The left wall of the hood round a router's moving head keeps chips off the guides, and 60 are needed a year. The datum is the lowest of four M4 threads in the carriage plate's edge, at 0, 100, 210 and 320 mm up; that plate is 20 mm thick and reaches 40 mm below the datum. A corner post in front takes two M4 studs, 173 mm forward, at 6.5 and 426.5 mm up; the hood's lower edge is bevelled at 45° from 32 mm below the datum, and its top bevel begins 465 mm above. Behind, a rear cover, whose lower edge is 178 mm up, laps over the outside from 36 mm forward of the datum, with cooling slots from 25 to 5 mm forward between 370 and 419 mm up, and a grease nipple must be reached 32 mm forward and 129 mm up.

Nothing loads this wall but its own weight and shaking and those of half the hood's front, about 1.2 kg with the corner post, so 1.5 mm DC01 sheet will do, laser cut, bent once and powder coated.

The rear edge runs over the carriage plate and takes four M4 screws through 4.5 mm holes. In front, two 4 mm holes hold flush press-in studs, so no heads show outside and the corner post is drawn up by nuts from within.

The upper part is cut back by 40 mm above the top screw. A full-width sheet would lie behind the cover's cooling slots and block them; this one still tucks 6 mm under the cover to close the seam.

The bottom edge turns in at 45° to carry on the hood's bevel. That flange stops 46 mm short of the rear edge, because it would otherwise run into the carriage plate.

A 16 mm hole in line with the nipple takes a rubber plug, so greasing needs no cover off.

The part in FreeCAD (millimetres):

```python
"""Hood side left. x counts inwards from its outer face, y back from the hood's front, z up from the hood's mid-height; the brief's datum lies at y = 199, z = -216.5."""

import FreeCAD as App
import Part
from FreeCAD import Vector
from math import cos, radians, sin, sqrt, tan

RIGHT = Vector(1, 0, 0)
BOTH = (1, -1)
CLEAR = {3: 3.4, 4: 4.5, 5: 5.5, 6: 6.6, 8: 9.0}
STUD_HOLE = 4.0
SKIN = 1.5
Z_TRAVEL = (-75, 125)
Z_OVERRUN = 5
BUFFER = 15
Z_RANGE = (Z_TRAVEL[0] - Z_OVERRUN, Z_TRAVEL[1] + Z_OVERRUN)
SFU16_AXIS = 25
FREE_LENGTH = 20
NUT_HOUSING = (48, 40, 44)
GREASE_PORT = (3, 25)
GREASE_HOLE = 16
CARRIAGE_Y = 234
CARRIAGE = 20
Z_AXIS_Y = CARRIAGE_Y - SFU16_AXIS
Z_FREE = 965
Z_NUT = Z_FREE + FREE_LENGTH / 2 + BUFFER - Z_RANGE[0] + NUT_HOUSING[2]
HOOD_FRONT = 45
HOOD_Z = (913, 1440)
HOOD_BEVEL = 15
HOOD_SEAM = 208
HOOD_STUD, HOOD_STUDS_Z = 11, 210
HOOD_SCREWS_Z, REAR_COVER_SCREWS_Z = (960, 1060), (1170, 1280)


def holes(d, depth, where):
    """Cutters for holes through the sheet at these (y, z)."""
    return [Part.makeCylinder(d / 2, depth, Vector(0, y, z), RIGHT) for y, z in where]


def plate(points, t):
    """A sheet with its outer face on x = 0 and these (y, z) corners."""
    corners = [Vector(0, y, z) for y, z in points]
    return Part.Face(Part.makePolygon(corners + corners[:1])).extrude(RIGHT * t)


def flange(y0, y1, z, t, angle, length):
    """Bends a flange inwards from the sheet's lower edge at z, between y0 and y1. The inside radius is t."""
    turn = radians(angle)
    flat = length - 2 * t * tan(turn / 2)
    leaf = Vector(sin(turn), 0, -cos(turn)) * flat

    def bend(r, a):
        return Vector(2 * t - r * cos(a), y0, z - r * sin(a))

    outer, inner = bend(2 * t, turn), bend(t, turn)
    profile = Part.Wire([
        Part.Arc(bend(2 * t, 0), bend(2 * t, turn / 2), outer).toShape(),
        Part.makeLine(outer, outer + leaf),
        Part.makeLine(outer + leaf, inner + leaf),
        Part.makeLine(inner + leaf, inner),
        Part.Arc(inner, bend(t, turn / 2), bend(t, 0)).toShape(),
        Part.makeLine(bend(t, 0), bend(2 * t, 0)),
    ])
    return Part.Face(profile).extrude(Vector(0, y1 - y0, 0))


HOOD_MID = sum(HOOD_Z) / 2
HOOD_REACH = (HOOD_Z[1] - HOOD_Z[0]) / 2


def hood_side():
    front, seam, rear = HOOD_BEVEL, HOOD_SEAM - HOOD_FRONT, CARRIAGE_Y + CARRIAGE - HOOD_FRONT
    low, top, shoulder = HOOD_BEVEL - HOOD_REACH, HOOD_REACH - HOOD_BEVEL - 0.5, REAR_COVER_SCREWS_Z[1] + 15 - HOOD_MID
    angle = 45
    edge = low + 2 * SKIN * tan(radians(angle / 2))  # where the bend starts
    sheet = plate([(front, edge), (rear, edge), (rear, shoulder), (seam + 6, shoulder), (seam + 6, top), (front, top)], SKIN)
    side = sheet.fuse(flange(front + 1, seam, edge, SKIN, angle, HOOD_BEVEL * sqrt(2) - 1)).removeSplitter()
    studs = holes(STUD_HOLE, SKIN, [(HOOD_BEVEL + HOOD_STUD, s * HOOD_STUDS_Z) for s in BOTH])
    screws = holes(CLEAR[4], SKIN, [(rear - CARRIAGE / 2, z - HOOD_MID) for z in HOOD_SCREWS_Z + REAR_COVER_SCREWS_Z])
    return side.cut(studs + screws)


part = hood_side()
part = part.cut(holes(GREASE_HOLE, SKIN, [(Z_AXIS_Y + GREASE_PORT[0] - HOOD_FRONT, Z_NUT - GREASE_PORT[1] - HOOD_MID)]))  # for the Z nut's nipple

result = part
Part.show(result)
```
